On the left end of a battery tower's control unit the installer plugs in the inverter's leads. The sockets sit in a moulded recess, and this plate closes the unit's aluminium tube round it. Sizes are in mm, across from the centre line and up from the module below.

- Tube end: 297 wide, 2 to 173.5 high, corner radius 5; tapped M5 holes at ±75 and ±139.5, 11 and 164.5 high. The 3 mm sponge between must end at 2.
- Recess: already fixed to the chassis when the plate goes on. Its rim, 221 x 81 and centred 103 high, comes through from inside. Behind the plate it has a flange with a sponge ring, 12 wide, open 224 x 84. Collars on the flange, 7 across and 2 high, stop this sponge at 2 round each screw. Tapping screws of 3.9 enter the flange from outside at ±39.3 and ±118, 55 and 151 high.
- Cover: M4 screws at ±128, 22.5 and 153 high, seats 12 out from the tube.
- Handle of the module below: rises in front of the plate, 0.5 from its face, 130 wide and up to 46 high. The plate stays flat there.

IP55, outdoors, earthed to the tube; 50,000 a year.

The plate has two seals to press, one against the tube and one against the recess, and the recess is already in place when it arrives. I stamp it from 1.5 mm galvanised DX51D, 295 x 169.5 mm, which stays 1 mm inside the tube's edge.

- **Opening.** At 224 x 84 mm it passes the rim with 1.5 mm all round and ends where the recess's sponge begins, so the whole 12 mm ring is backed by steel.
- **Screw holes for the recess** are 4.5 mm. Round a 3.9 mm screw that leaves 0.3 mm each way for the chassis's position.
- **Collars** drawn 2 mm high round the eight M5 holes stop the tube's sponge at 2 mm, and touch the tube to earth the plate. The tube is painted, so its end must be masked or cleaned to bare metal round each of these holes, 10 mm across; on paint the collars earth nothing.
- **No beads.** The opening leaves a frame 27.5 to 58 mm wide, with screws along both its edges, so flat sheet is enough.
- **Cover.** Four 7.2 mm holes hold clinched M4 standoffs.

The part in build123d (millimetres):

```python
"""Port plate. X runs across, Y up from the module below and Z outward; z = 0 is the plate's inner face, 2 out from the tube's end."""

from build123d import *

PITCH = 233
CONTROL_H = 173.5
GAP = 2  # the dark seam between two units
CLEAR = {3: 3.4, 4: 4.5, 5: 5.5, 6: 6.6, 8: 9, 10: 11}  # clearance holes
STANDOFF_HOLE = {3: 4.2, 4: 7.2}
SHELL_D = 297
SHELL_R = 5
PORT_IN = 9
PORT_Y = 75
HEEL_DROP = 24
HEEL_D = 6
COVER_SCREW_IN = 20.5
SPONGE_SET = 2
PLATE_T = 1.5
PLATE_IN = 1
GASKET_STOP = CLEAR[5] + PLATE_T  # a collar round each screw sets the gasket's squeeze and earths the plate to the tube
BEAD, BEAD_H, BEADS = (180, 8, 3), 2, [(0, 85), (0, 130)]  # they stiffen a module's plates
PORTS_Z = 103
PORT_OPENING = (224, 84, 8)
WELL_FLANGE = 12
ORIGIN = [(0, 0)]


def pair(x, y=0):
    return [(-x, y), (x, y)]


def corners(x, y):
    return pair(x, -y) + pair(x, y)


def about(centres, points):
    return [(cx + x, cy + y) for cx, cy in centres for x, y in points]


def screw_ports(height):
    """Ports in the corners, the floor and the roof of a shell, and half way up a module's walls."""
    side, low, high = SHELL_D / 2 - PORT_IN, GAP + PORT_IN, height - PORT_IN
    walls = pair(side, low) + pair(side, high) + (pair(side, (low + high) / 2) if height == PITCH else [])
    return walls + pair(PORT_Y, low) + pair(PORT_Y, high)


def cover_screws(height):
    return about([(0, (height + GAP) / 2)], corners(SHELL_D / 2 - COVER_SCREW_IN, (height - GAP) / 2 - COVER_SCREW_IN))


def well_screws(opening):
    x, y = ((side + WELL_FLANGE) / 2 for side in opening[:2])
    return corners(x, y) + (corners(x / 3, y) if opening == PORT_OPENING else [])


HEELS = pair(PORT_Y, PITCH - HEEL_DROP)


def disc(d):
    with BuildSketch() as sketch:
        Circle(d / 2)
    return sketch.sketch


def oblong(w, h, r=0, grow=0):
    with BuildSketch() as sketch:
        if r:
            RectangleRounded(w + 2 * grow, h + 2 * grow, r + grow)
        else:
            Rectangle(w + 2 * grow, h + 2 * grow)
    return sketch.sketch


def pad(sketch, z0, z1, at=ORIGIN, draft=0, on=Plane.XY, mode=Mode.ADD):
    """Extrudes the sketch from z0 to z1 over a plane, at each place; with draft it narrows toward z1."""
    solid = extrude(sketch, abs(z1 - z0), dir=(0, 0, 1), taper=draft, mode=Mode.PRIVATE)
    if z1 < z0:
        solid = mirror(solid, Plane.XY, mode=Mode.PRIVATE)
    with Locations(*[on.location * Pos(x, y, z0) for x, y in at]):
        add(solid, mode=mode)


def pocket(sketch, z0, z1, at=ORIGIN, draft=0, on=Plane.XY):
    pad(sketch, z0, z1, at, draft, on, Mode.SUBTRACT)


def sealing_plate(height, *cuts):
    with BuildPart() as plate:
        pad(oblong(SHELL_D, height - GAP, SHELL_R, -PLATE_IN), 0, PLATE_T, [(0, (height + GAP) / 2)])
        pad(disc(GASKET_STOP), -SPONGE_SET, 0, screw_ports(height))
        pocket(disc(CLEAR[5]), -SPONGE_SET, PLATE_T, screw_ports(height))
        if height == PITCH:
            pad(oblong(*BEAD, BEAD_H), PLATE_T, PLATE_T + BEAD_H, BEADS, 45)
            pocket(oblong(*BEAD, BEAD_H), 0, BEAD_H, BEADS, 45)
            pad(disc(HEEL_D + 2 * SPONGE_SET), 0, -SPONGE_SET, HEELS, 45)
            pocket(disc(HEEL_D + 2 * SPONGE_SET), PLATE_T, PLATE_T - SPONGE_SET, HEELS, 45)
        pocket(disc(STANDOFF_HOLE[4]), 0, PLATE_T, cover_screws(height))
        for cut, at in cuts:
            pocket(cut, 0, PLATE_T, at)
    return plate.part


def well_cuts(opening, z):
    return (oblong(*opening), [(0, z)]), (disc(CLEAR[4]), about([(0, z)], well_screws(opening)))


result = sealing_plate(CONTROL_H, *well_cuts(PORT_OPENING, PORTS_Z))
```
